- Closes a grease-filled gear case on the side of a robot's wrist. Datum: the case's flat rim at y = 0, and the first gear's axis at x = 0.
- The rim's outline is about 66 mm in radius round x = −2 and 52 mm round x = 122, joined by nearly straight sides.
- M6 threads in the rim at (x, z) = (−59, 0), (−30, ±52), (40, ±55), (112, ±49) and (166, 0).
- Three gears turn behind it on axes at x = 0, 60 and 120; shaft ends come to y = −3.
- Grease goes in through one M8 × 1 nipple and out through two M12 × 1.5 plugs, all inside the rim.
- No working load, only knocks and slight grease pressure. Every gram here is swung by the arm.
- Weld shop; 3,000 yearly.

This piece only has to stay flat, keep grease in and weigh little. In aluminium A356 it comes to about 0.9 kg; iron would make it 2.4 kg. Sand casting gives the outline with its draft and rounded outer edge, and milling gives the sealing face.

A plain flat inner face is enough, because the shaft ends already stop 3 mm short of the rim. It also seals on a simple bead of sealant.

The cover is 13 mm thick. Each M6 head sinks 7 mm, so it can't catch a hose, and 6 mm of metal remains under it. The same thickness gives the grease plugs their thread without separate bosses. The nipple and both plugs sit in shallow recesses. The inlet lies over the middle gear, and the outlets lie toward the two ends.

CAD program (CadQuery, mm):

```python
"""Gear cover. Here y counts from the wrist's centre, so the rim, y = 0 in the brief, lies at y = 141; x and z are the brief's."""

import cadquery as cq

DRAFT = 1.5
STOCK = 3
GEAR_STEP = 2 * 30  # module times teeth
CASE_FACE = 141
COVER_FACE = 154

# Points are (z, x), as on the ZX plane, which looks along +y.
GEAR_CASE = [(-74, -68), (74, -68), (52, 174), (-52, 174)]
COVER_POINTS = [(0, -59), (-52, -30), (52, -30), (-55, 40), (55, 40), (-49, 112), (49, 112), (0, 166)]

outline = (
    cq.Sketch()
    .polygon(GEAR_CASE + GEAR_CASE[:1])
    .vertices(">Y")
    .fillet(52)
    .reset()
    .vertices("<Y")
    .fillet(66)
    .reset()
)

# gear cover casting
cover = (
    cq.Workplane("ZX", origin=(0, CASE_FACE - STOCK, 0))
    .placeSketch(outline)
    .extrude(COVER_FACE - CASE_FACE + STOCK, taper=DRAFT)
    .faces(">Y")
    .edges()
    .fillet(2)
)

# inner face
cover = cover.cut(cq.Workplane().box(270, STOCK, 170).translate((53, CASE_FACE - STOCK / 2, 0)))

cover = (
    cover.copyWorkplane(cq.Workplane("ZX", origin=(0, COVER_FACE, 0)))
    # screws
    .pushPoints(COVER_POINTS)
    .cboreHole(6.6, 11, 7)
    # grease inlet
    .pushPoints([(22, GEAR_STEP)])
    .cboreHole(8, 19, 3)
    # grease outlets
    .pushPoints([(-22, -20), (-12, 135)])
    .cboreHole(12, 19, 2)
)

result = cover
```
